This is the body of a control box on the right side of a lifting machine's column. It houses two vacuum pumps (feet 64 x 88 mm, 87 mm high, 50 W each), two filters and a 150 x 90 mm circuit board, all fitted and serviced from the outer side. Each pump takes two M5 screws, one low at the rear and one 44 mm forward and 76 up; each filter takes one M5 screw, and the board four M3 spacers at 140 x 80 mm. The box hangs on four M8 posts. From the lower rear post, the others lie 105 mm forward; 20 back and 355 up; and 80 forward and 355 up. Cables in a 40 mm grommet arrive 65 forward and 220 up. The operator stands behind and needs a stop button, lamp, selector and siren in standard 22 mm holes, and a twin display with 34 mm square bodies at 66 mm pitch, held by two M4 screws 128 mm apart, above and below them. Expect rain and knocks, and 200 boxes a year.

At this volume, a folded sheet with welded-on ends needs no tooling. I use 3 mm DC01, which folds easily and stands knocks, and paint it.

One strip forms the inner wall, front, rear and two 40 mm lips; the top and bottom are separate. The body is 254 mm long, 164 deep and 426 high. The lips stiffen the open side and carry the door's screws, and the 174 mm gap between them still passes the 150 mm board. They are folded first, while the press brake can still reach them.

The pumps, filters and board hang on the inner wall, which also has 9 mm holes for the four posts and a 44 mm hole for the cable grommet. M5 weld nuts to DIN 929 behind this wall take the pumps' and filters' screws, and four more inside the lips take the door's. Their collars sit in ten 7 mm holes; the usual 5.5 mm clearance hole for an M5 screw would be 1.5 mm too small for them. The operator's devices go in the rear wall: four 22.5 mm holes and two 35 mm square windows. Seven slots of 70 × 6 mm in the front wall let the pumps' heat out, away from the operator. They have no hoods, so driving rain is still to be tested.

The part in build123d (millimetres):

```python
"""Box shell.

x points forward, y to the left and z up; the lower rear post meets the inner wall at (150, -72, 680).
"""

from functools import cache
from math import atan2, cos, degrees, radians, sin
from build123d import *

COLUMN_DUCT = (215, 900)
DUCT_D = 44
BOX_X, BOX_Y, BOX_Z, BOX_SHEET, BOX_LIP = (60, 314), (-72, -236), (640, 1072), 3, 40
BOX_POSTS = [(150, 680), (255, 680), (130, 1035), (230, 1035)]
NUT_HOLE = 7  # for the collar of an M5 weld nut, DIN 929
DOOR_SCREWS = [(x, z) for x in (BOX_X[0] + 31, BOX_X[1] - 31) for z in (BOX_Z[0] + 14, BOX_Z[1] - 14)]
STOP_AT, LAMP_AT, SELECTOR_AT, PANEL_HOLE = (-96, 940), (-152, 940), (-118, 906), 22.5  # IEC 60947-5-1 22 mm devices
SIREN_AT = (-96, 790)
DISPLAY_AT, DISPLAY_PITCH, DISPLAY, DISPLAY_SCREWS = (-146, 814), 66, 34, 128
VENTS_AT, VENT, VENT_PITCH, VENTS = (-150, 975), (70, 6), 14, 7  # in the front wall, for the pumps' air
PUMPS, PUMP_SCREWS = [(232, 742), (232, 832)], [(-22, -38), (22, 38)]
FILTERS = [(124, 730), (124, 850)]
FILTER_SCREW = 38
BOARD_AT = (187, 975)
BOARD_HOLES = [(x, y) for x in (-70, 70) for y in (-40, 40)]


def polar(radius, angle, about=(0, 0)):
    return about[0] + radius * cos(radians(angle)), about[1] + radius * sin(radians(angle))


def heading(a, b):
    return degrees(atan2(b[1] - a[1], b[0] - a[0]))


def at(point, way=(0, 0, 1), x=None):
    """A place whose z points that way."""
    return Location(Plane(origin=point, z_dir=way, x_dir=x))


BASE = (Align.CENTER, Align.CENTER, Align.MIN)


def outline(points, mode=Mode.ADD):
    """A polygon in the open sketch; a third number rounds that corner."""
    if sum(a[0] * b[1] - b[0] * a[1] for a, b in zip(points, [*points[1:], points[0]])) < 0:
        points = points[::-1]
    with BuildSketch() as shape:
        Polygon(*[p[:2] for p in points], align=None)
        for p in points:
            if len(p) > 2:
                fillet(shape.vertices().sort_by_distance((p[0], p[1], 0))[0], p[2])
    add(shape.sketch, mode=mode)


def folded(path, thickness):
    """The section of a sheet that lies on the left of a path, bent with an inside radius of its thickness."""
    ways = [heading(a, b) for a, b in zip(path, path[1:])]
    near, far = [path[0]], [polar(thickness, ways[0] + 90, path[0])]
    for corner, a, b in zip(path[1:], ways, ways[1:]):
        turn = (b - a + 180) % 360 - 180
        near.append((*corner, thickness * (2 if turn > 0 else 1)))
        far.append((*polar(thickness / cos(radians(turn / 2)), a + turn / 2 + 90, corner), thickness * (1 if turn > 0 else 2)))
    outline([*near, path[-1], polar(thickness, ways[-1] + 90, path[-1]), *far[::-1]])


def rod(d, start, way, length, mode=Mode.ADD):
    with Locations(at(start, way)):
        Cylinder(d / 2, length, align=BASE, mode=mode)


def through(d, start, way, length):
    rod(d, start, way, length, Mode.SUBTRACT)


BOX_PATH = [(BOX_X[1] - BOX_LIP, BOX_Y[1]), (BOX_X[1], BOX_Y[1]), (BOX_X[1], BOX_Y[0]), (BOX_X[0], BOX_Y[0]), (BOX_X[0], BOX_Y[1]),
            (BOX_X[0] + BOX_LIP, BOX_Y[1])]
PUMP_HOLES = [(x + dx, z + dz) for x, z in PUMPS for dx, dz in PUMP_SCREWS]
FILTER_HOLES = [(x, z + FILTER_SCREW) for x, z in FILTERS]
BOARD_SPOTS = [(BOARD_AT[0] + x, BOARD_AT[1] + z) for x, z in BOARD_HOLES]
DISPLAY_HOLES = [(DISPLAY_AT[0], DISPLAY_AT[1] + s * DISPLAY_SCREWS / 2) for s in (-1, 1)]


@cache
def make_box_shell():
    with BuildPart() as part:
        with BuildSketch(Plane.XY.offset(BOX_Z[0] + BOX_SHEET)):
            folded(BOX_PATH, BOX_SHEET)
        extrude(amount=BOX_Z[1] - BOX_Z[0] - 2 * BOX_SHEET)
        for d, spots in ((9, BOX_POSTS), (DUCT_D, [COLUMN_DUCT]), (NUT_HOLE, PUMP_HOLES + FILTER_HOLES), (3, BOARD_SPOTS)):
            for x, z in spots:
                through(d, (x, BOX_Y[0], z), (0, -1, 0), BOX_SHEET)
        for x, z in DOOR_SCREWS:
            through(NUT_HOLE, (x, BOX_Y[1], z), (0, 1, 0), BOX_SHEET)
        with BuildSketch(Plane.YZ.offset(BOX_X[0])):
            with Locations(STOP_AT, LAMP_AT, SELECTOR_AT, SIREN_AT):
                Circle(PANEL_HOLE / 2)
            with Locations(*DISPLAY_HOLES):
                Circle(2.25)
            with Locations(DISPLAY_AT), GridLocations(0, DISPLAY_PITCH, 1, 2):
                RectangleRounded(DISPLAY + 1, DISPLAY + 1, 1.5)
        extrude(amount=BOX_SHEET, mode=Mode.SUBTRACT)
        with BuildSketch(Plane.YZ.offset(BOX_X[1])):
            with Locations(VENTS_AT), GridLocations(0, VENT_PITCH, 1, VENTS):
                SlotOverall(*VENT)
        extrude(amount=-BOX_SHEET, mode=Mode.SUBTRACT)
    return part.part


result = make_box_shell()
```
